- Job: close the top of a small folding quadcopter over its circuit board and battery, and keep four folding arms on their hinge posts.
- Datum: x from the centreline, y rearward, z from the ground; mm.
- Lower shell's rim: z 42 from the nose to y 11, then z 19.4. Half outline: (16.5, -75.6), (24, -66), (27.3, -48), (28.6, -24), (19.2, -8), (19.2, 8), (18.8, 11), (17.5, 55). Round each rear hinge it bulges through (16.5, 15.5), (28, 22.3), (30.8, 42.5), (16.5, 49.3).
- Hollow posts, open to 1.7 mm screws from below: (±17.2, -64) ending at z 41.6; front hinges (±21.5, -31) and rear hinges (±23.5, 33.3), with arm tops at z 44.5 and 19.
- Power switch: (0, -10), top at z 44.4, travel 0.15.
- Battery top: z 20.7. The battery is 27.2 wide and slides out at the tail.
- Front arms: 11.8 wide, with the centreline 6.7 ahead of the hinge when open. They swing 119° back, from 31° ahead of square, through the shell's sides.
- Hinge springs, pressed by lobes on the arms: upright leaves 22 x 0.4 x 2.5, lying along y beside the hinges at x ±15.5 (front) and ±17.5 (rear), with tops at z 42.7 and 17.2.
- Two 3 mm lights facing forward: (±11, -66.5), z 42. The visor before them fills an opening across the nose, x ±23, z 39 to 44.
- Rotor tips sweep circles of radius 60.6 about (±84, -76.4).
- Each arm lifts with 0.36 N, 77 mm from its hinge.
- 100,000 a year; every gram counts.

The shell has to be light and still pin down four arms. PP at 0.8 mm wall, injection moulded, is light and fills this length. A dome of 106 mm radius stiffens the thin top.

Six bosses hang from the roof and meet the posts, so one set of screws closes the body and keeps the arms on their posts. Their 1.35 mm pilots take the screws from below and leave the top clean. Beside each hinge boss, a rib stops 0.17 mm above the arm, which turns freely but cannot climb its post. Two more ribs stop 0.2 mm above the battery.

The power button is part of the roof: a 7 mm wide tab inside a 1 mm slot. Its nib stands 0.25 mm above the switch, 9 mm from the tab's root. Pressing it 0.4 mm strains the root by about 1.5 x 0.8 x 0.4 / 9² = 0.6 %, which PP bears many times.

The part in CadQuery (millimetres):

```python
"""Upper shell."""

import cadquery as cq
from math import acos, atan2, cos, dist, hypot, radians, sin, tan

WALL = 0.8
PACK_WALL = 0.8
RIB = 0.8
DRAFT = tan(radians(0.6))
BODY_LENGTH = 5
BODY_PILOT = 1.35
BODY_BOSS = 3.4
POST_FLOOR = 1.2
SPIGOT = 0.6
NOSE_SEAM, TAIL_SEAM, SEAM_Y = 42, 19.4, 11
NOSE = [(16.5, -75.6), (24, -66), (27.3, -48), (28.6, -24), (19.2, -8)]
NOSE_LEAN_UP = [0.35, 0.25, 0.13, 0.13, 0.04]
NOSE_CORNER = 3
HOOD = [(19.2, 8), (18.8, SEAM_Y), (17.4, 50.5)]
TAIL_LEAN_UP = 0.2
CROWN = [(-85, 44.5), (-65, 49.2), (-45, 51.8), (-25, 52.8), (-5, 52.5), (15, 51.5), (35, 49.9), (60, 47)]  # y, z of the ridge
CROWN_RADIUS, CROWN_EDGE = 106, 1.4
SPONSON = [(16.5, 15.5), (28, 22.3), (30.8, 42.5), (16.5, 49.3)]
SPONSON_TOP = 27.4
SPONSON_SLOPE = 0.37
NOSE_SCREW, NOSE_POST_TOP = (17.2, -64), 41.6
VISOR = [(14.6, 40.9), (17, 39.2), (21.8, 39), (23, 41), (23, 42.8), (21.8, 44)]  # x, z
VISOR_BACK = -65
VISOR_RIBS = (-71.5, -72.3)
LIGHT = (11, -66.5, NOSE_SEAM)  # back of the flange
BUTTON_Y = -10
BUTTON_D = 7
BUTTON_TAB = 9
BUTTON_GAP = 1
SWEEP = 31
ARMS = {
    "front": dict(hinge=(21.5, -31), z=32, length=77, neck=(5.7, 12.5), heading=-SWEEP, fold=119),
    "rear": dict(hinge=(23.5, 33.3), z=7, length=77, neck=(4.6, 12), heading=SWEEP, fold=121),
}
ARM_HALF, HINGE_OFFSET, KNEE = 5.9, 6.7, 12
BARREL_R = 6
BARREL_HUB = 7.2
END_PLAY = 0.15
LEAF = (22, 0.4, 2.5)
LEAF_SPAN = 20
LEAF_OFF = 6
LEAF_DOWN = 1.8
PACK = [(6, -3), (13.6, 4.5), (13.6, 54.9)]
PACK_SEAM = 19.9
PACK_PLAY = 0.2
BOARD_T = 0.8
FLIGHT_AT = (0, -22, 41.5)
SWITCH_H = 2.1


def belt(wheels, z=0):
    """A face like a belt laid anticlockwise round wheels (x, y, r); r is 0 at a sharp corner and negative in a hollow one."""
    spans, edges = [], []
    for (x0, y0, r0), (x1, y1, r1) in zip(wheels, wheels[1:] + wheels[:1]):
        a = atan2(y1 - y0, x1 - x0) - acos((r0 - r1) / hypot(x1 - x0, y1 - y0))
        spans.append((cq.Vector(x0 + r0 * cos(a), y0 + r0 * sin(a), z), cq.Vector(x1 + r1 * cos(a), y1 + r1 * sin(a), z)))
    for (a, b), (c, _) in zip(spans, spans[1:] + spans[:1]):
        edges.append(cq.Edge.makeLine(a, b))
        if (c - b).Length > 1e-6:
            edges.append(cq.Edge.makeTangentArc(b, b - a, c))
    return cq.Face.makeFromWires(cq.Wire.assembleEdges(edges))


def crossing(a, b, c, first, second):
    """Where the edges ab and bc meet once they are moved to their left by first and second."""
    (px, py), (qx, qy) = [((s[1] - e[1]) / dist(s, e), (e[0] - s[0]) / dist(s, e)) for s, e in ((a, b), (b, c))]
    turn = px * qy - py * qx
    return b[0] + (first * qy - second * py) / turn, b[1] + (second * px - first * qx) / turn


def inset(points, by):
    by = by if isinstance(by, list) else [by] * len(points)
    return [crossing(points[k - 1], p, points[(k + 1) % len(points)], by[k - 1], by[k]) for k, p in enumerate(points)]


def plan(points, z=0, by=0, r=0):
    """A face inside the anticlockwise points, drawn in by so much (or a list, edge by edge), with corners of radius r."""
    points, wheels = inset(points, by), []
    for k, b in enumerate(points):
        a, c = points[k - 1], points[(k + 1) % len(points)]
        bend = (r[k] if isinstance(r, list) else r) * (1 if (b[0] - a[0]) * (c[1] - b[1]) > (b[1] - a[1]) * (c[0] - b[0]) else -1)
        wheels.append((*crossing(a, b, c, bend, bend), bend))
    return belt(wheels, z)


def tower(low, high):
    """A ruled loft between like sections whose straight edges are parallel, with truly flat sides."""
    sides = []
    for a, b in zip(low.Edges(), high.Edges()):
        if a.geomType() == "LINE":
            corners = [a.startPoint(), a.endPoint(), b.endPoint(), b.startPoint()]
            sides.append(cq.Face.makeFromWires(cq.Wire.makePolygon(corners, close=True)))
        else:
            sides.append(cq.Face.makeRuledSurface(a, b))
    return cq.Solid.makeSolid(cq.Shell.makeShell([low, *sides, high])).fix()


def whole(half):
    return half + [(-x, y) for x, y in reversed(half)]


def leans(half):
    """The leans of whole(half), from those of the front, the edges of one side, and the back."""
    return half[1:] + half[-2::-1]


def drawn_in(slopes, height, wall):
    return [s * height + wall * hypot(1, s) for s in slopes]


def oblong(x0, x1, y0, y1):
    return [(x0, y0), (x1, y0), (x1, y1), (x0, y1)]


def pair(point):
    return [(point[0], point[1]), (-point[0], point[1])]


def polar(centre, r, angle):
    return centre[0] + r * cos(radians(angle)), centre[1] + r * sin(radians(angle))


def block(points, root, tip):
    """A rib, pad or pocket that has its size at the tip and widens to its root."""
    return tower(plan(points, root, -DRAFT * abs(tip - root)), plan(points, tip))


def slab(points, z0, z1, r=0, on="XY"):
    solid = cq.Solid.extrudeLinear(plan(points, z0, 0, r), cq.Vector(0, 0, z1 - z0))
    return solid.moved(cq.Location(cq.Plane.named(on)))


def rib(a, b, root, tip, t=RIB):
    nx, ny = (a[1] - b[1]) / dist(a, b) * t / 2, (b[0] - a[0]) / dist(a, b) * t / 2
    return block([(a[0] - nx, a[1] - ny), (b[0] - nx, b[1] - ny), (b[0] + nx, b[1] + ny), (a[0] + nx, a[1] + ny)], root, tip)


def boss(places, d, root, tip):
    """Round bosses of diameter d at the tip, which widen to the root."""
    way, high = cq.Vector(0, 0, 1 if tip > root else -1), abs(tip - root)
    return cq.Compound.makeCompound([cq.Solid.makeCone(d / 2 + DRAFT * high, d / 2, high, cq.Vector(x, y, root), way) for x, y in places])


def arm_place(end, side, fold=0):
    """Where an arm stands (side 1 is the left), and its hand: 1 if it folds anticlockwise."""
    a = ARMS[end]
    hand = side if end == "front" else -side
    heading = a["heading"] if side > 0 else 180 - a["heading"]
    hinge = cq.Location((side * a["hinge"][0], a["hinge"][1], a["z"]), (0, 0, 1), heading + hand * fold)
    return hinge * cq.Location((a["length"], -hand * HINGE_OFFSET, 0)), hand


def on_arm(end, side, x, y, z=0, fold=0):
    place, hand = arm_place(end, side, fold)
    return (place * cq.Location((x, hand * y, z))).toTuple()[0]


def crown(wall=0):
    """All that lies under the domed top."""
    half = 40
    drop = CROWN_RADIUS - (CROWN_RADIUS ** 2 - half ** 2) ** 0.5
    sections = []
    for y, z in CROWN:
        section = (
            cq.Workplane("XZ", origin=(0, y, 0))
            .moveTo(-half, z - wall - drop)
            .threePointArc((0, z - wall), (half, z - wall - drop))
            .lineTo(half, 0)
            .lineTo(-half, 0)
            .close()
        )
        sections.append(section.val())
    return cq.Solid.makeLoft(sections)


def upper_body(wall=0):
    outline, slopes = whole(NOSE + HOOD), leans(NOSE_LEAN_UP + [DRAFT, DRAFT, DRAFT, TAIL_LEAN_UP])
    corners = [NOSE_CORNER - wall] * (len(NOSE) - 1) + [2 + wall, 6 - wall, 6 + wall, 2 - wall]
    low = TAIL_SEAM - (2 if wall else 1)
    body = (
        cq.Workplane(obj=tower(*[plan(outline, z, drawn_in(slopes, z - NOSE_SEAM, wall), corners + corners[::-1]) for z in (low, 55)]))
        .intersect(crown(wall))
        .faces(">Z").edges().fillet(CROWN_EDGE - wall)
    )
    root = SPONSON[0][0]
    top = SPONSON_TOP - 1.07 * wall
    sponson = (
        cq.Workplane(obj=tower(*[plan(SPONSON, z, [wall + 0.04 * (z - TAIL_SEAM)] * 3 + [-1], [0, 2 - wall, 2 - wall, 0]) for z in (low + 0.5, 30)]))
        .cut(slab([(10, top + SPONSON_SLOPE * (root - 10)), (40, top - SPONSON_SLOPE * (40 - root)), (40, 40), (10, 40)], -60, 0, on="XZ"))
    )
    return body.union(sponson).union(sponson.mirror("YZ"))


def arm_slot(end, side):
    """The opening that an arm sweeps; its two ends are the stops."""
    a, half = ARMS[end], ARM_HALF - 0.03
    hinge = (-a["length"], HINGE_OFFSET)
    opened = [polar(hinge, BARREL_R, 235), (hinge[0] + KNEE - 0.4, -half), (hinge[0] + 30, -half)]
    folded = [(hinge[0] + 30, half), (hinge[0] + 3, half)]
    points = [on_arm(end, side, *p)[:2] for p in opened] + [on_arm(end, side, hinge[0] + 35, 0, fold=a["fold"] / 2)[:2]] + [on_arm(end, side, *p, fold=a["fold"])[:2] for p in folded]
    return points[::arm_place(end, side)[1]]


def neck_z(end):
    return [ARMS[end]["z"] + z for z in ARMS[end]["neck"]]


def leaf_place(end):
    """The middle of the left hinge spring's lower edge, on the face that the lobes press."""
    x, y = ARMS[end]["hinge"]
    return x - LEAF_OFF, y, neck_z(end)[1] - LEAF_DOWN - LEAF[2]


def shell_posts():
    """Each pair of shell screws, with the height where the two shells meet at it."""
    return [(NOSE_SCREW, NOSE_POST_TOP - SPIGOT)] + [(a["hinge"], neck_z(end)[1] + END_PLAY - SPIGOT) for end, a in ARMS.items()]


def make_skin():
    skin = upper_body().cut(upper_body(WALL))
    skin = skin.intersect(slab([(-120, NOSE_SEAM), (SEAM_Y, NOSE_SEAM), (SEAM_Y + 1, TAIL_SEAM), (120, TAIL_SEAM), (120, 90), (-120, 90)], -70, 70, on="YZ"))
    for side in (1, -1):
        skin = skin.cut(block(arm_slot("front", side), NOSE_SEAM - 1, neck_z("front")[1] + 0.4))
    skin = skin.cut(slab(whole(VISOR), -VISOR_BACK, -VISOR_BACK + 15, 1.2, on="XZ"))
    half = PACK[2][0] + PACK_PLAY + 0.1
    return skin.cut(slab(oblong(-half, half, 50, 60), TAIL_SEAM - 1, PACK_SEAM + PACK_WALL + PACK_PLAY))


def make_upper_shell():
    shell = cq.Workplane()
    for place, z in shell_posts():
        shell = shell.union(boss(pair(place), BODY_BOSS, 55 if place[1] < 0 else 28, z))
    for end, a in ARMS.items():  # ribs that keep the arms down on their posts
        for x, y in pair(a["hinge"]):
            shell = shell.union(rib((x, y - BARREL_HUB / 2 + 0.2), (x, y + BARREL_HUB / 2 - 0.2), 55 if end == "front" else 28, neck_z(end)[1] + END_PLAY + 0.02))
        x, y, z = leaf_place(end)  # and the hinge springs in their seats
        for side, way in ((1, 1), (1, -1), (-1, 1), (-1, -1)):
            shell = shell.union(rib((side * (x - 1.2), y + way * (LEAF_SPAN / 2 + 0.4)), (side * (x + 1), y + way * (LEAF_SPAN / 2 + 0.4)), 55, z + LEAF[2] + 0.25))
    for x, y in pair(LIGHT):
        shell = shell.union(rib((x - 2.5, y - 1.6), (x + 2.5, y - 1.6), 50, LIGHT[2]))
    y = ARMS["rear"]["hinge"][1] - LEAF_SPAN / 2 - 0.4
    for side in (1, -1):  # two of these reach over the battery and keep it down
        shell = shell.union(rib((side * 12.8, y), (side * 19, y), 55, PACK_SEAM + PACK_WALL + PACK_PLAY))
    shell = shell.union(boss([(0, BUTTON_Y)], 2, 53, FLIGHT_AT[2] + BOARD_T + SWITCH_H + 0.25))
    shell = shell.union(rib((0, VISOR_RIBS[1]), (0, VISOR_RIBS[1] + 2), 50, NOSE_SEAM + 1))
    shell = shell.intersect(upper_body(WALL / 2)).union(make_skin())

    # the slot round the power button's tab
    outer, inner = [
        slab(oblong(-half, half, BUTTON_Y - half, BUTTON_Y + BUTTON_TAB), 49, 55, [1 + grow, 1 + grow, 0, 0])
        for grow, half in ((BUTTON_GAP, BUTTON_D / 2 + BUTTON_GAP), (0, BUTTON_D / 2))
    ]
    shell = shell.cut(cq.Workplane(obj=outer).cut(inner))

    for place, z in shell_posts():
        shell = shell.cut(
            cq.Workplane("XY", origin=(0, 0, z - 1))
            .pushPoints(pair(place))
            .circle(BODY_PILOT / 2)
            .extrude(BODY_LENGTH - POST_FLOOR + 1.6)
        )
    return shell.cut(
        cq.Workplane("XZ", origin=(0, LIGHT[1] - 0.9, 0))
        .pushPoints([(x, LIGHT[2]) for x, _ in pair(LIGHT)])
        .circle(3 / 2)
        .extrude(1.5)
    )


result = make_upper_shell()
```
